A toy robot's bent right arm is a hollow shell in two halves; this is the front one. Coordinates start at the shoulder axis on the arm's flat root: x outward, y down the upper arm, z the way the halves part. The rear half brings an ST2.2 screw at (6.8, 2.2), meeting at z = −0.7; a loose Ø2.2 peg, 3 long, at (12.3, 33) from z = −0.5; and two Ø2.2 pegs at (8.0, 41.4) and (17.2, 41.4), z = 5 to 12.3, which must keep the wrist shut. A shoulder hub enters the root along x with a 4.6 mm square and a Ø7.4 flange inside. The hand's flat tongue enters at (12.6, 50.1, 16.4), at 45° between y and z, and has a neck 4.4 wide and 2.8 thick. A child may pull the hand with 70 N. Output is 200,000 toys a year.

One screw at the shoulder cannot hold the forearm shut against a pull on the hand, so the wrist needs its own fastening. Two hexagon sockets, 2.1 mm across flats, take the rear half's Ø2.2 pegs with 0.1 mm of squeeze. Flats give way more easily than a round hole would, so the press forgives small errors. ABS relaxes, and the grip must be pull-tested after ageing.

The sockets sit in two 4.4 mm cheeks on a rib across the forearm. The cheeks stand on each side of the hand's neck and trap the tongue behind them.

At the elbow a Ø2.4 hole only lines up the loose peg. At the root half of a 4.7 mm square notch takes the hub, so the arm turns with it.

The half is moulded in ABS with 1.6 mm walls, and all bosses and sockets run along z, the way the mould opens. A shallow line, 0.25 mm deep, crosses the shoulder.

The part in CadQuery (millimetres):

```python
"""Right arm front."""

import math
import cadquery as cq

PLATE = 1.6  # the arm's walls
RIB = 1.2
DRAFT = 1  # degrees
PIN_DRAFT = 0.6
FIT = 0.1  # between pieces that lie in each other
GROOVE_W, GROOVE_DEEP = 0.7, 0.25  # styling lines
PILOT_D, BOSS_D = 1.75, 4.4
PILOT_L = 9
ARM_TILT = 45
ARM_ROWS = [(0, -8.6, 14.4, -12, 11.4), (5, -5.6, 16.4, -13.2, 10.6), (10, -1.9, 18.1, -14.1, 9.2), (15, 0.8, 19.4, -14.9, 7.5), (20, 2, 20.3, -15.7, 5.8),
            (25, 2.7, 20.8, -16, 5.3), (29, 3.2, 20.9, -15.1, 7.3), (33, 3.6, 20.8, -12.6, 10.9), (38, 4, 20.6, -7.9, 15.7), (43, 4.5, 20.4, -2.6, 20.6),
            (48, 4.9, 20.3, 2.8, 25.6), (53, 5.3, 20.2, 8, 30.5), (58, 5.7, 20.1, 13.2, 35.3)]
SHOULDER_R = 11.2
ARM_SEAM = [(-20, 4.6), (27, -6.5), (70, 36.3)]  # (y, z): down the upper arm, then along the forearm
ARM_SEAM_R = 6
ARM_SCREW, ARM_WELL_D = (6.8, 2.2, -0.7), 5  # x, y, z of the joint
ARM_LINE = -44  # the styling line round the shoulder cap runs this way through the screw
ARM_PEG, PEG_D = (12.3, 33, -0.5), 2.2  # lines up the halves, which the screw clamps
WRIST = (12.6, 47, -23.8)  # outward, forward and up from the arm's root
WRIST_RIB_Y, WRIST_CHEEK_X = 41.4, 2.5  # the rib that holds the hand thickens into a cheek on each side of the hand's neck
WRIST_PEG_X, WRIST_PEG_Z, WRIST_PEG_TIGHT = 4.6, 5, 0.1  # in each cheek a round peg is pressed into a hexagon socket and keeps the wrist shut
HAND_TONGUE = (8.4, 18.4, 2.8)
HAND_NECK = 4.4
HUB_SQUARE = 4.6


def sin(degrees):
    return math.sin(math.radians(degrees))


def cos(degrees):
    return math.cos(math.radians(degrees))


def tan(degrees):
    return math.tan(math.radians(degrees))


def rounded(w, h, r=0):
    sketch = cq.Sketch().rect(w, h)
    return sketch.vertices().fillet(r) if r else sketch


def pad(x, y, w, h, r, root, tip):
    """A drafted rib that has this outline at its tip, below its root."""
    grow = (root - tip) * tan(PIN_DRAFT)
    wide = rounded(w + 2 * grow, h + 2 * grow, r + grow if r else 0)
    return (
        cq.Workplane("XY", origin=(x, y, tip))
        .placeSketch(rounded(w, h, r), wide.moved(cq.Location(cq.Vector(0, 0, root - tip))))
        .loft(ruled=True)
    )


def post(x, y, d, root, tip):
    """A drafted boss or cored hole that is d across at its tip."""
    plane, length = cq.Plane((x, y, root), (0.8, 0.6, 0), (0, 0, tip - root)), abs(tip - root)
    cone = cq.Solid.makeCone(d / 2 + length * tan(PIN_DRAFT), d / 2, length)
    return cq.Workplane(obj=cone.moved(cq.Location(plane)))


def bore(x, y, d, mouth, floor):
    """A cored hole that is d across at its mouth and narrows by its draft."""
    return post(x, y, d - 2 * abs(floor - mouth) * tan(PIN_DRAFT), mouth, floor)


def arm_section(y, x0, x1, z0, z1, count=16):
    points = []
    for k in range(count):
        angle = 275 + 360 * k / count
        points.append(cq.Vector((x0 + x1) / 2 + (x1 - x0) / 2 * cos(angle), y, (z0 + z1) / 2 - (z1 - z0) / 2 * sin(angle)))
    return cq.Wire.assembleEdges([cq.Edge.makeSpline(points, periodic=True, parameters=list(range(count + 1)))])


def arm_skin(inset=0.0):
    """The right arm from the shoulder cap to beyond the wrist, with its flat root against the torso."""
    rows, cap, slope = [], [], (ARM_SEAM[1][1] - ARM_SEAM[0][1]) / (ARM_SEAM[1][0] - ARM_SEAM[0][0])
    for k, (y, x0, x1, z0, z1) in enumerate(ARM_ROWS):
        a, b = ARM_ROWS[max(k - 1, 0)], ARM_ROWS[min(k + 1, len(ARM_ROWS) - 1)]
        moves = [inset * math.hypot(1, (b[i] - a[i]) / (b[0] - a[0])) for i in range(1, 5)]
        rows.append((y, x0 + moves[0], x1 - moves[1], z0 + moves[2], z1 - moves[3]))
    _, x0, x1, z0, z1 = rows[0]
    for angle in (82, 66, 48, 24):
        y, half_w, half_h = -(SHOULDER_R - inset) * sin(angle), (x1 - x0) / 2 * cos(angle), (z1 - z0) / 2 * cos(angle)
        x, z = (x0 + x1) / 2, (z0 + z1) / 2 + y * slope
        cap.append((y, x - half_w, x + half_w, z - half_h, z + half_h))
    ridge = [(inset, 0), (inset + 20 * tan(DRAFT), -20), (40, -20), (40, 70), (inset + 70 * tan(DRAFT), 70)]
    outside = (
        cq.Workplane("XZ", origin=(0, -30, 0))
        .polyline(ridge).close()
        .extrude(-120)
        .rotate((0, 0, 0), (1, 0, 0), math.degrees(math.atan(slope)))
    )
    return cq.Workplane(obj=cq.Solid.makeLoft([arm_section(*row) for row in cap + rows])).intersect(outside)


def under_seam():
    """All that lies on the rear half's side of the arm's seam, which is level where the bosses meet."""
    side = (
        cq.Workplane("YZ", origin=(-20, 0, 0))
        .polyline([(ARM_SEAM[0][0], -50), (ARM_SEAM[-1][0], -50), *reversed(ARM_SEAM)]).close()
        .extrude(70)
        .edges(cq.selectors.NearestToPointSelector((15, *ARM_SEAM[1])))
        .fillet(ARM_SEAM_R)
    )
    for centre, d in ((ARM_SCREW, ARM_WELL_D + 3), (ARM_PEG, BOSS_D + 1)):
        joint = cq.Plane(centre, (0.8, 0.6, 0), (0, 0, 1))
        side = side.union(cq.Workplane(joint).circle(d / 2).extrude(-4))
        side = side.cut(cq.Workplane(joint).circle(d / 2).extrude(4))
    return side


def upright(body):
    """From the robot's directions to the arm's own."""
    return body.rotate((0, 0, 0), (1, 0, 0), ARM_TILT)


(sx, sy, sz), (px, py, pz) = ARM_SCREW, ARM_PEG
wrist_pegs = [WRIST[0] + s * WRIST_PEG_X for s in (1, -1)]

room = (
    arm_skin(PLATE)
    .cut(post(sx, sy, BOSS_D, 16, sz - 1))
    .cut(post(px, py, BOSS_D, 16, pz - 1))
    .cut(pad(WRIST[0], WRIST_RIB_Y, 25, RIB, 0, 22, 5))  # holds the hand
)
for s in (1, -1):
    room = room.cut(pad(WRIST[0] + s * (WRIST_CHEEK_X + 5), WRIST_RIB_Y, 10, BOSS_D, 0.5, 22, 5))

line = cq.Workplane("XY").box(34, GROOVE_W, 40).rotate((0, 0, 0), (0, 0, 1), ARM_LINE).translate((sx, sy, 0))
past_wrist = upright(cq.Workplane("XY").box(500, 250, 500).translate((0, WRIST[1] + 125, 0)))
neck = upright(
    cq.Workplane("XY")
    .box(HAND_NECK + 2 * FIT, HAND_TONGUE[1], HAND_TONGUE[2] + 2 * FIT)
    .translate((WRIST[0], WRIST[1] - HAND_TONGUE[1] / 2, WRIST[2]))
)
hub_notch = cq.Workplane("YZ", origin=(-1, 0, 0)).rect(HUB_SQUARE + FIT, HUB_SQUARE + FIT).extrude(PLATE + 1.6)

half = (
    arm_skin()
    .cut(line.cut(arm_skin(GROOVE_DEEP)))
    .cut(past_wrist)
    .cut(room)
    .cut(under_seam())
    .cut(neck)
    .cut(hub_notch)
    .cut(bore(sx, sy, PILOT_D, sz, sz + PILOT_L + 0.4))
    .cut(bore(px, py, PEG_D + 2 * FIT, pz, pz + 8.7))
)

socket_limit = arm_skin(RIB)
for x in wrist_pegs:
    hexagon = (
        cq.Workplane("XY", origin=(x, WRIST_RIB_Y, WRIST_PEG_Z))
        .transformed(rotate=(0, 0, 30))
        .polygon(6, (PEG_D - WRIST_PEG_TIGHT) / cos(30))
        .extrude(20 - WRIST_PEG_Z)
    )
    half = half.cut(hexagon.intersect(socket_limit))

result = half
```
